Technicians pull an optical module out of a crowded switch panel by this soft grip, which is fixed for good to a steel release slider. Datum: x from the grip's root, z from the nose's underside, in mm.
- Slider: a channel of 0.4 strip, web at z 0.6–1.0, legs' outer faces 18.15 apart and rising past z 2. It ends at x 3.6 and has five Ø2 holes at x 1.8, pitch 3.2.
- Module: its nose ends at x 3.6 and leaves z 0 to 2.4 free; width at most 19.
- Fibre plug above: sleeve 12.8 wide, 7.8 high, centred on z 8.
- The end must lie 40 to 55 beyond the nose, also when pulled 2 further.
- Pull 50 N, by one finger, at 0–70 °C.
- 200,000 a year.

A rigid grip among cables would snag and lever on the slider, so I mould this one in TPU straight over the steel. The plastic runs through the five holes. Their 15.7 mm² of plugs carry 50 N at about 3 MPa, even if they shear on one side only.

The root is 2 mm thick and 18.8 mm wide, inside the room under the nose. From there two straps 2.3 mm wide run past the plug, with a window 14.2 mm wide between them. The plug's 12.8 mm sleeve fits between the straps, so they can rise in a wave without touching it. At 25 N each they see about 6 MPa.

The whole tab is 50.6 mm long and ends 47 mm beyond the nose, or 49 mm when pulled. The last 13.8 mm are a full-width pad with a shallow dish for the finger. Edges are rounded by 0.4 mm.

The model, in CadQuery:

```python
"""Pull tab."""

import math

import cadquery as cq

WIDTH = 18.35
LENGTH = 92
HALF = WIDTH / 2
NOSE_LOW = 0
PLAY = 0.1
STRIP = 0.4
BEND_R = 0.4
ARM_Y = HALF - PLAY
ARM_Z = 7.1
ARM_H = 5.6
ARM_LOW = ARM_Z - ARM_H / 2
BRIDGE_X = 82.3
BRIDGE_Z = NOSE_LOW + 0.6
HEEL_X = 88.4
KEY_HOLE_X, KEY_HOLE_D, KEY_HOLE_PITCH, KEY_HOLE_N = 90.2, 2, 3.2, 5  # inside the tab
TAB_L, TAB_W, TAB_ROOT_T, STRAP_W, TAB_R, TAB_END_R, TAB_EDGE_R = 50.6, 18.8, 2, 2.3, 5.2, 120, 0.4
TAB_BAR, GRIP_X, TAB_WINDOW_R, GRIP_RIM, DISH = 4.3, 36.8, 1.8, 2.5, 0.4
WAVE = [(0, 0, TAB_ROOT_T), (18, 0, TAB_ROOT_T), (33, 3, 4.9), (TAB_L, 1, 2.7)]  # x, underside, upper side
WAVE_R = 30
DIMPLE_X, DIMPLE_D, DIMPLE_DEPTH = 15.2, 1.3, 0.15


def bridge():
    """The channel that joins the arms; the tab is moulded round its end and through its holes."""
    length, height = LENGTH - BRIDGE_X, ARM_LOW - BRIDGE_Z
    inside = (
        cq.Workplane("XY", origin=(BRIDGE_X, 0, BRIDGE_Z + STRIP))
        .box(length, 2 * (ARM_Y - STRIP), height, centered=(False, True, False))
        .edges("|X and <Z")
        .fillet(BEND_R)
    )
    holes = (
        cq.Workplane("XY", origin=(KEY_HOLE_X, 0, BRIDGE_Z))
        .rarray(1, KEY_HOLE_PITCH, 1, KEY_HOLE_N)
        .circle(KEY_HOLE_D / 2)
        .extrude(STRIP)
    )
    return (
        cq.Workplane("XY", origin=(BRIDGE_X, 0, BRIDGE_Z))
        .box(length, 2 * ARM_Y, height, centered=(False, True, False))
        .edges("|X and <Z")
        .fillet(BEND_R + STRIP)
        .cut(inside)
        .cut(holes)
    )


def wave(mix):
    """A line along the tab from the side: 0 is its underside, 1 its upper side."""
    points = [(x, low + mix * (high - low)) for x, low, high in WAVE]
    (x0, z0), (x1, z1) = points[-2:]
    return [(-30, points[0][1]), *points[1:-1], (2 * x1 - x0, 2 * z1 - z0)]


def above(line):
    """All that lies above a line from wave()."""
    return (
        cq.Workplane("XZ")
        .polyline([*line, (line[-1][0], 40), (line[0][0], 40)])
        .close()
        .extrude(40, both=True)
        .edges("|Y")
        .filter(lambda e: 0 < e.Center().x < TAB_L)
        .fillet(WAVE_R)
    )


def tab_shape():
    corner_x = TAB_L - TAB_END_R + math.sqrt(TAB_END_R**2 - (TAB_W / 2) ** 2)
    window = (
        cq.Workplane("XY", origin=(TAB_BAR, 0, 0))
        .box(GRIP_X - TAB_BAR, TAB_W - 2 * STRAP_W, 10, centered=(False, True, False))
        .edges("|Z")
        .edges("<X")
        .fillet(0.5)
        .edges("|Z")
        .edges(">X")
        .fillet(TAB_WINDOW_R)
    )
    tab = (
        cq.Workplane("XY")
        .moveTo(0, -TAB_W / 2)
        .lineTo(corner_x, -TAB_W / 2)
        .threePointArc((TAB_L, 0), (corner_x, TAB_W / 2))
        .lineTo(0, TAB_W / 2)
        .close()
        .extrude(10)
        .edges("|Z")
        .edges(">X")
        .fillet(TAB_R)
        .cut(window)
        .intersect(above(wave(0)))
        .cut(above(wave(1)))
    )
    flanks = tab.faces().filter(lambda f: abs(f.normalAt().z) < 0.01 and f.Center().x > 0.01)
    tab = flanks.edges("not |Z").fillet(TAB_EDGE_R)

    (x0, _, z0), (x1, _, z1) = WAVE[-2:]
    dish = (  # the dish for the finger
        cq.Workplane(cq.Plane(origin=(x1, 0, z1), xDir=(x1 - x0, 0, z1 - z0), normal=(z1 - z0, 0, x0 - x1)))
        .center(-GRIP_RIM - (x1 - x0) / 2, 0)
        .placeSketch(cq.Sketch().rect(x1 - x0, TAB_W - 2 * GRIP_RIM).vertices().fillet(TAB_R - GRIP_RIM))
        .extrude(DISH, taper=40)
    )
    dimple = (  # the dimple on one strap
        cq.Workplane("XY", origin=(DIMPLE_X, (STRAP_W - TAB_W) / 2, TAB_ROOT_T - DIMPLE_DEPTH))
        .circle(DIMPLE_D / 2)
        .extrude(1)
    )
    return tab.cut(dish).cut(dimple)


result = tab_shape().cut(bridge().translate((-HEEL_X, 0, 0)))
```
